Design the piece that compresses the control spring of an air pressure regulator as its adjusting screw turns. Depths are in mm below the screw's thrust collar.
- Screw: M6x1, left-hand. Its thread begins at 1 and ends at a fixed head, 8 wide, at 15. The collar is 15 wide.
- Travel: 8 in eight turns, stopped by collar and head.
- Guide: a hexagonal shaft, 16.3 across flats at the top and 16.7 at the bottom. It must take the thread's torque, about 0.25 Nm.
- Spring: 15.5 outside, 10.1 bore, upper end at 4.5 when backed off. It must stay centred. It pushes up with 519 N at most.
- Greased, in damp workshop air at 5 to 45 °C.
- Quantity: 20,000 a year.

Collar and head lie 15 mm apart and the travel is 8 mm, which leaves 7 mm for the nut's length. The spring's upper end divides this into a 4.5 mm hexagon and a 2.5 mm spigot below it.

The hexagon is 16 mm across flats. It slides freely in the 16.3 mm shaft but can't turn there, and its face supports the whole 15.5 mm spring. The spigot, 9.4 mm wide, centres the spring's 10.1 mm bore. It also lengthens the thread: six turns engage, each with about 9.3 mm² of flank, so 519 N presses on them with only 9 MPa.

A countersink 1 mm deep at the top clears the end of the screw's thread, so that the nut can run right up to the collar.

Hexagon and spigot are plain steps along one axis, so the blank is cold-formed from C10C steel, then pierced and tapped left-hand. Zinc plating protects it from damp.

CAD program (CadQuery, mm):

```python
"""Spring nut. Z points up from the spring's seat, which lies 4.5 below the collar when backed off."""

import math
import cadquery as cq

ADJUSTER = (6, 1)
NUT_AF = 16
NUT_T = 4.5
SPIGOT_D = 9.4
SPIGOT_H = 2.5

nut = (
    cq.Workplane("XY")
    .polygon(6, NUT_AF / math.cos(math.radians(30)))
    .extrude(NUT_T)
    .faces("<Z")
    .workplane()
    .circle(SPIGOT_D / 2)
    .extrude(SPIGOT_H)
    .faces(">Z")
    .workplane()
    .cskHole(ADJUSTER[0], ADJUSTER[0] + 2, 90)
)

result = nut
```
